Wanted: the housing for the upright spindle of a wafer coater, 10,000 rpm. Heights from the top of its mounting plate; angles from x.

- Plate: bore 36 mm, 7.94 thick, lower 3 mm taken; M4 threads on a 52 mm circle at 45, 135, 225, 315°.
- Bearings 12 × 28 × 8 at heights 2 to 10 and 67 to 75, with a tube between their outer rings. A wave spring above needs 2 mm; a 28 mm circlip holds them from below.
- Lip seal 12 × 24 × 5, its back at 91. A disc turns at 92. Solvent that passes the seal must not reach the bearings; a groove in the shaft, 11 mm across at its root and at heights 82.5 to 83.8, throws off what runs down it.
- At 85 sit a 0.61 mm tray (hole 34.5) and on it the bowl's hub (bore 34), both sealed by 1.5 mm O-rings. Tray: M3 screws on 44 mm at 35, 145, 270°. Hub: M4 on 46 mm at 90, 200, 340°.
- 300 a year.

Both bearings must run in line, so they share one straight 28 mm bore, cut in the same chucking as the spigot and flange that locate the housing. It ends at 77 mm in a lip for the spring; a groove below takes the circlip. The part is turned from aluminium 6061.

The spigot is 35.97 mm across and 4 mm long. Between the 62 mm flange and head, the body narrows to 40 mm. That leaves 6 mm of wall round the bore and clears the screw heads by 2.5 mm.

The head is 15 mm thick, since the hub's thread holes go 12 mm deep. On it a 33.9 mm pilot centres the hub and carries one O-ring; the tray's O-ring lies in the seat.

The neck rises to 91 mm and holds the lip seal above the seat. Leakage falls into a gutter under the seal. A dam 1.5 mm high keeps it from the shaft's opening, and a 3 mm hole, whose lowest point lies 0.5 mm below the gutter's floor, lets it out.

The model, in CadQuery:

```python
"""Spindle housing. Its neck holds the lip seal above the bowl's floor. What passes a worn seal is caught by a gutter, and leaves by the weep hole."""

import math
import cadquery as cq


def sin(angle):
    return math.sin(math.radians(angle))


def cos(angle):
    return math.cos(math.radians(angle))


def tan(angle):
    return math.tan(math.radians(angle))


def on_circle(diameter, *angles):
    return [(diameter / 2 * cos(a), diameter / 2 * sin(a)) for a in angles]


FAR = 500
G18 = 9.728  # G1/8, ISO 228
CLEAR = {2: 2.4, 3: 3.4, 4: 4.5, 5: 5.5}
TAP_DRILL = {2: 1.6, 3: 2.5, 4: 3.3, 5: 4.2, G18: 8.8}
EDGE = 0.5
CORD, GLAND_W, GLAND_DEEP = 1.5, 2, 1.2  # all O-rings and their grooves
PLATE_BORE, SLIP = 36, 0.03
SPIGOT_D, FLANGE_D = PLATE_BORE - SLIP, 62
HOUSING_SCREWS = on_circle(52, 45, 135, 225, 315)
COLLAR_SCREWS, COLLAR_THREAD = on_circle(46, 90, 200, 340), (4, 10, 12)  # uneven, so that the bowl's hub fits only one way round
SCUPPERS = (35, 145, 270)
TRAY_SCREWS, TRAY_THREAD = on_circle(44, *SCUPPERS), (3, 7, 9)
BEARING_D = 28
BEARING_W = 8
CIRCLIP_GROOVE_D, CIRCLIP_GROOVE_W = 29.4, 1.3  # DIN 472
LOWER_BEARING, UPPER_BEARING, SPRING_ROOM = 2, 67, 2
UPPER_FACE = UPPER_BEARING + BEARING_W
HOUSING_H, HOUSING_SEAT, HOUSING_LIP = 91, 85, UPPER_FACE + SPRING_ROOM
HOUSING_D, HOUSING_THROAT, HOUSING_SPIGOT, HOUSING_FLANGE_T, HOUSING_WAIST_L = 40, 13, 4, 8, 62
COLLAR_BORE, PILOT_TOP, NECK_D, LIP_SEAL_D, SEAL_W = 34, 89.5, 28, 24, 5
PILOT_D = COLLAR_BORE - 0.1
PILOT_GROOVE_D = COLLAR_BORE - 2 * GLAND_DEEP
COLLAR_RING_Z = 87.4
TRAY_RING = 54
GUTTER_D, GUTTER_Z, DAM_D, DAM_TOP, WEEP_D, WEEP_Z, WEEP_L = 21, 80, 15.5, 81.5, 3, 81, 21.5  # leak-off between lip seal and bearing
HOUSING_OUTSIDE = [(SPIGOT_D - 2 * EDGE, -HOUSING_SPIGOT), (SPIGOT_D, EDGE - HOUSING_SPIGOT), (SPIGOT_D, 0), (FLANGE_D - 2 * EDGE, 0), (FLANGE_D, EDGE)]
HOUSING_NECK = [(NECK_D - 2 * EDGE, HOUSING_H), (NECK_D, HOUSING_H - EDGE), (NECK_D, PILOT_TOP), (PILOT_D - 0.6, PILOT_TOP), (PILOT_D, PILOT_TOP - 0.3),
                (PILOT_D, HOUSING_SEAT), (FLANGE_D - 2 * EDGE, HOUSING_SEAT), (FLANGE_D, HOUSING_SEAT - EDGE)]
HOUSING_BORE = [(BEARING_D + 1, -HOUSING_SPIGOT), (BEARING_D, 1 - HOUSING_SPIGOT), (BEARING_D, HOUSING_LIP), (HOUSING_THROAT, HOUSING_LIP)]
HOUSING_SEAL_SEAT = [(LIP_SEAL_D + 0.6, HOUSING_H), (LIP_SEAL_D, HOUSING_H - EDGE), (LIP_SEAL_D, HOUSING_H - SEAL_W)]
HOUSING_GUTTER = [(GUTTER_D, HOUSING_H - SEAL_W), (GUTTER_D, GUTTER_Z), (DAM_D, GUTTER_Z), (DAM_D, DAM_TOP), (HOUSING_THROAT, DAM_TOP)]


def turned(*corners):
    """A half section through corners (diameter, z), revolved about Z."""
    return cq.Workplane("XZ").polyline([(d / 2, z) for d, z in corners]).close().revolve(360, (0, 0, 0), (0, 1, 0))


def drilled(diameter, depth):
    """A blind hole down from z = 0, with the drill's point."""
    return turned((0, 0), (diameter, 0), (diameter, -depth), (0, -depth - diameter / 2 / tan(59)))


def tapped(size, depth, drill_depth):
    """A blind thread down from z = 0, with its core hole."""
    core = TAP_DRILL[size]
    return turned((0, 0), (size, 0), (size, -depth), (core, -depth), (core, -drill_depth), (0, -drill_depth - core / 2 / tan(59)))


def groove(root, z, width):
    """What an outside groove takes away, from z upward."""
    return cq.Workplane("XY", origin=(0, 0, z)).circle(FAR / 2).circle(root / 2).extrude(width)


def gland(ring, z):
    """What the groove for an O-ring of that bore takes from a face at height z."""
    inner, outer = ring + CORD - GLAND_W, ring + CORD + GLAND_W
    return cq.Workplane("XY", origin=(0, 0, z)).circle(outer / 2).circle(inner / 2).extrude(-GLAND_DEEP)


housing = (
    turned(*HOUSING_OUTSIDE, *reversed(HOUSING_NECK), *HOUSING_SEAL_SEAT, *HOUSING_GUTTER, *reversed(HOUSING_BORE))
    .cut(gland(TRAY_RING, HOUSING_SEAT))
    .cut(groove(PILOT_GROOVE_D, COLLAR_RING_Z - GLAND_W / 2, GLAND_W))
    .cut(groove(HOUSING_D, HOUSING_FLANGE_T, HOUSING_WAIST_L))
    .cut(cq.Workplane("XY", origin=(0, 0, LOWER_BEARING)).circle(CIRCLIP_GROOVE_D / 2).extrude(-CIRCLIP_GROOVE_W))
)
housing = (
    housing.copyWorkplane(cq.Workplane("XY", origin=(0, 0, HOUSING_FLANGE_T)))
    .pushPoints(HOUSING_SCREWS)
    .hole(CLEAR[4], HOUSING_FLANGE_T)
)
for screws, size in ((COLLAR_SCREWS, COLLAR_THREAD), (TRAY_SCREWS, TRAY_THREAD)):
    thread = tapped(*size)
    for x, y in screws:
        housing = housing.cut(thread.translate((x, y, HOUSING_SEAT)))
weep = drilled(WEEP_D, WEEP_L).rotate((0, 0, 0), (0, 1, 0), -90)
housing = housing.cut(weep.translate((-FLANGE_D / 2, 0, WEEP_Z)))

result = housing
```
